Please design the tyre for the driven wheels of a 510 g toy, used on hard floors indoors. Distances x run along the axle from the toy's middle, outward.

The wheel's rim is 41.8 in diameter at its inner end and narrows by 0.6° per side. It runs from a 42.4 lip, which ends at x 69.8, to a face at x 85 with a corner radius of 1.8. A hub cap 34.4 across covers the face, and its rim stops at x 85.95. It comes off with one screw.

The wheel's bearings lie at about x 71 and x 85, and the floor's force should pass between them. The gearing is set for a rolling diameter of 45. Each tyre carries 1.1 N in play and must push 0.53 N without slipping. A press on the toy puts 44 N on it. A child may pull at it. Two per toy make 200,000 a year.

Pushing 0.53 N under 1.1 N of load takes a friction of about 0.5. Soft TPE has about 0.85 on a hard floor, so it grips up to 0.94 N. It can be injection moulded as a plain sleeve.

The bore is 0.9 smaller than the rim, about 2%. The tyre is stretched on and holds without glue.

The tread is crowned. Its largest diameter, 45 on the wheel, lies at x 76, and it falls by 0.45 to the inner edge and 1.3 to the outer. On a flat floor it touches near x 76, between the bearings. It is moulded 0.8 smaller, 44.2 at the crown, because the wheel widens the bore by 0.9 and the tread grows with it. Moulded at 45, it would grow to about 45.8, 2% over the rolling diameter.

A child's pull is met by shape. Inward, the rim's lip stops the tyre. Outward, a ledge 0.8 thick lies on the wheel's face and runs 1.5 under the cap's rim with 0.15 of clearance. Its mouth is moulded 30.4 across, because the stretch opens it by about 0.5 per side. Moulded at 31.4, it would reach only 1.0 under the rim. With the cap off, the tyre can be changed.

CAD program (CadQuery, mm):

```python
"""Rear tyre. Soft, for grip: 2% under size, and stretched onto its wheel. The axle is the z axis here, and z is the brief's x, from the toy's middle outward."""

import math
import cadquery as cq

DRAFT = 0.6
WHEEL_D = 45
CAP_D = 34.4
WHEEL_IN = 68.8
WHEEL_OUT = 86.4
TYRE_CROWN_X, TYRE_FALL = 76, (0.45, 1.3)  # the tread falls by so much to its inner and outer edge
RIM_LIP = 1
RIM_D = 41.8
RIM_EDGE = 1.8
WEB_X = 83.5
WEB_WALL = 1.5
TYRE_GRIP = 0.9
TREAD_LEDGE = (1.5, 0.8)
TREAD_GROWTH, MOUTH_GROWTH = 0.8, 1  # the wheel stretches tread and ledge's mouth by so much across, so both are moulded smaller


def tan(degrees):
    return math.tan(math.radians(degrees))


WEB_TOP = WEB_X + WEB_WALL
LEDGE_TOP = WEB_TOP + TREAD_LEDGE[1]


def rim_radius(x):
    return RIM_D / 2 - (x - WHEEL_IN) * tan(DRAFT)


grip = TYRE_GRIP

r, inside, ledge = (WHEEL_D - TREAD_GROWTH) / 2, WHEEL_IN + RIM_LIP, (CAP_D - MOUTH_GROWTH) / 2 - TREAD_LEDGE[0]
profile = (
    cq.Sketch()
    .arc((r - TYRE_FALL[0], inside), (r, TYRE_CROWN_X), (r - TYRE_FALL[1], WHEEL_OUT))
    .segment((CAP_D / 2 + 0.3, WHEEL_OUT))
    .segment((CAP_D / 2 + 0.3, LEDGE_TOP))
    .segment((ledge, LEDGE_TOP))
    .segment((ledge, WEB_TOP))
    .segment((rim_radius(WEB_TOP) - grip / 2, WEB_TOP))
    .segment((rim_radius(inside) - grip / 2, inside))
    .close()
    .assemble()
    .reset()
    .vertices(cq.selectors.NearestToPointSelector((r, WHEEL_OUT, 0)))
    .fillet(1.8)
    .reset()
    .vertices(cq.selectors.NearestToPointSelector((r, inside, 0)))
    .fillet(0.7)
    .reset()
    .vertices(cq.selectors.NearestToPointSelector((rim_radius(WEB_TOP) - grip / 2, WEB_TOP, 0)))
    .fillet(RIM_EDGE)
    .reset()
)
sleeve = cq.Workplane("XZ").placeSketch(profile).revolve(360, (0, 0, 0), (0, 1, 0))

result = sleeve
```
